A mower's nose rests on two swivelling wheels, and this fork joins one wheel to its stem. Heights are from the ground and lengths from the swivel axis: the wheel is 76 mm in diameter and 48 mm wide, on an axle of 7.96 mm that lies 18 mm behind the axis, with a hub stack of 51.8 mm, whose ends are 11 mm across and don't turn, between the fork's arms; the 7.96 mm stem reaches down to 77 mm and has a collar whose underside is at 89 mm, and a spring of 15 mm inside diameter stands on the fork at 85 mm. The chassis is at 86 mm, with a 25 mm pocket round the stem; static load is 18 N, shocks reach 90 N upward or sideways in wet grass, and we need 40,000 a year.

I mould it in PA6-GF30, which doesn't rust and is stiff enough. The arms are 3.5 mm thick and stand 52 mm apart at the axle, 0.2 mm more than the hub stack. At the top of the stack's ends, 5.5 mm higher, their draft takes up 0.19 mm of that, so the stack goes in with almost no play. Its ends don't turn, so they may touch the arms. A side push is the hard case. If one arm takes all 90 N at the axle, the moment at the crown is 90 × 43.5 = 3,900 N mm on about 93 mm³, or 42 MPa. That is why the arms widen from 22 mm at the foot to 45 mm at the crown.

The stem needs length to stand firm. A boss runs from the collar at 89 mm down to 77 mm, where it still clears the wheel by about 2.5 mm. Above the crown it is 14.5 mm across and centres the spring. Both bores are 7.9 mm, so stem and axle are pressed in.

The space between the arms opens downward with 1 degree of draft, so a plain core forms it. Two slides shape the outer faces, with an arched rib round each axle hole.

The model, in CadQuery:

```python
"""Caster fork."""

from math import radians, tan
import cadquery as cq

DRAFT = 1
FAR = 700
CASTER_R = 38
CASTER_TRAIL = 18
CASTER_BEARINGS = (93, 103)
FORK_X, FORK_ARM, FORK_TOP = 26, 3.5, 85
STEM_WASHER = (8.4, 17, 1)  # seats the spring on the inner ring and shields the bearing
STEM_COLLAR = (CASTER_BEARINGS[0] - STEM_WASHER[2] - 3, CASTER_BEARINGS[0] - STEM_WASHER[2])


def lean(height, draft=DRAFT):
    return abs(height) * tan(radians(draft))


def across(points):
    """A (y, z) outline drawn along x."""
    return cq.Workplane("YZ").polyline(points).close().extrude(FAR, both=True)


def fork_block(half, top):
    """Between two faces that are half from the middle at the axle, and open downward."""
    low, high = half + lean(CASTER_R - 20), half - lean(top - CASTER_R)
    return (
        cq.Workplane("XZ")
        .polyline([(-low, 20), (low, 20), (high, top), (-high, top)])
        .close()
        .extrude(100, both=True)
        .edges("|Y and >Z")
        .fillet(3)
    )


y, z, outer = CASTER_TRAIL, CASTER_R, FORK_X + FORK_ARM
side = (
    across([(-15, FORK_TOP + 1), (-14, FORK_TOP - 9), (y - 11, z - 12), (y + 11, z - 12), (y + 13, FORK_TOP + 1)])
    .edges("|X and <Z")
    .fillet(7)
)
arch = (
    across([(y - 9.6, z - 11), (y - 9.2, z + 13), (y + 9.2, z + 13), (y + 9.6, z - 11)])
    .edges("|X and >Z")
    .fillet(8)
    .cut(
        across([(y - 7.7, z - 11), (y - 7.3, z + 11), (y + 7.3, z + 11), (y + 7.7, z - 11)])
        .edges("|X and >Z")
        .fillet(6)
    )
)

# stem boss
collar = (
    cq.Workplane("XY", origin=(0, 0, FORK_TOP))
    .circle(14.5 / 2 + lean(STEM_COLLAR[0] - FORK_TOP))
    .extrude(STEM_COLLAR[0] - FORK_TOP, taper=DRAFT)
)
boss = cq.Workplane("XY", origin=(0, 0, FORK_TOP - 8)).circle(14.5 / 2).extrude(7, taper=-DRAFT)

stem_hole = (
    cq.Workplane("XY", origin=(0, 0, FORK_TOP - 8))
    .circle(7.9 / 2)
    .extrude(CASTER_BEARINGS[0] - (FORK_TOP - 8))
)
axle_hole = cq.Workplane("YZ").center(y, z).circle(7.9 / 2).extrude(FAR, both=True)

fork = (
    fork_block(outer, FORK_TOP)
    .union(fork_block(outer + 1.5, FORK_TOP).intersect(arch))
    .cut(fork_block(FORK_X, FORK_TOP - FORK_ARM))
    .intersect(side)
    .union(collar)
    .union(boss)
    .cut(stem_hole)
    .cut(axle_hole)
)

result = fork
```
